- Job: outermost stick of a folding chair's reclined back, running on to the floor as a front leg.
- Datum: axis of the 6 mm back hinge rod, which crosses the leg squarely.
- A second 6 mm rod crosses 750 mm above. Sticks sit there every 28 mm along the rod, each turned 6° from the next, so the room narrows toward the sitter.
- On the hinge rod a wooden link lies on either side of the leg, 24.2 mm thick there, turned 3° from the leg and 25.8 mm away centre to centre.
- The foot ends 330 mm below the datum.
- A seat slat presses on the front face, 45 to 85 mm below the datum.
- Both rods are curved (radius 268 mm at the top, 493 mm at the hinge). The leg must be able to tilt several degrees on them as the chair folds, most at the top.
- Worst load at the foot: 510 N across the depth together with 330 N sideways.
- Outdoors, salt air, bare hands.
- 400 a year.

If the seat slat gives no support, the foot load bends the leg hardest at the hinge hole, 330 mm up, and in two directions at once. I use acacia, 25 mm thick and 38 mm deep, with the grain along the stick. Around a 9 mm hole that gives 510 × 330 / 5,940 = 28 MPa in depth and 330 × 330 / 3,020 = 36 MPa sideways. The sum, 64 MPa, compares with roughly 100 MPa for sound wood.

A thickness of 25 mm also fits the 28 mm pitch at the top, with 3 mm to spare at the rod and less toward the sitter. The hinge is tighter: 25.8 − (25 + 24.2) / 2 leaves 1.2 mm to each link at the rod, and again less toward the sitter.

The hinge hole is 9 mm and the top hole 10 mm. On 6 mm rods they let the leg tilt about 6° and 8°. The top hole sits 20 mm from the end, for wood beyond the rod.

The leg is 1,100 mm long, sawn square at both ends, drilled and oiled. Its long edges are rounded to 2 mm for the hands.

The part in CadQuery (millimetres):

```python
"""Front leg."""

import cadquery as cq

DEPTH = 38
THICK = 25
EASE = 2                    # radius of the long edges
END = 20                    # hole to a square end
BACK_SPAN = 750             # hole to hole
FRONT_LEG_TAIL = 330        # hinge hole to foot
HOLE = 9                    # a slack fit, in which a stick can sit askew on its curved rod
TOP_HOLE = 10               # for the top rod, which curves more tightly
span = BACK_SPAN
tail = FRONT_LEG_TAIL
hinge_hole = HOLE
far_hole = TOP_HOLE

result = (
    cq.Workplane("XY", origin=(-tail, 0, 0))
    .box(tail + span + END, THICK, DEPTH, centered=(False, True, True))
    .edges("|X")
    .fillet(EASE)
    .copyWorkplane(cq.Workplane("XZ", origin=(0, -THICK / 2, 0)))
    .pushPoints([(0, 0)])
    .hole(hinge_hole)
    .pushPoints([(span, 0)])
    .hole(far_hole)
)
```
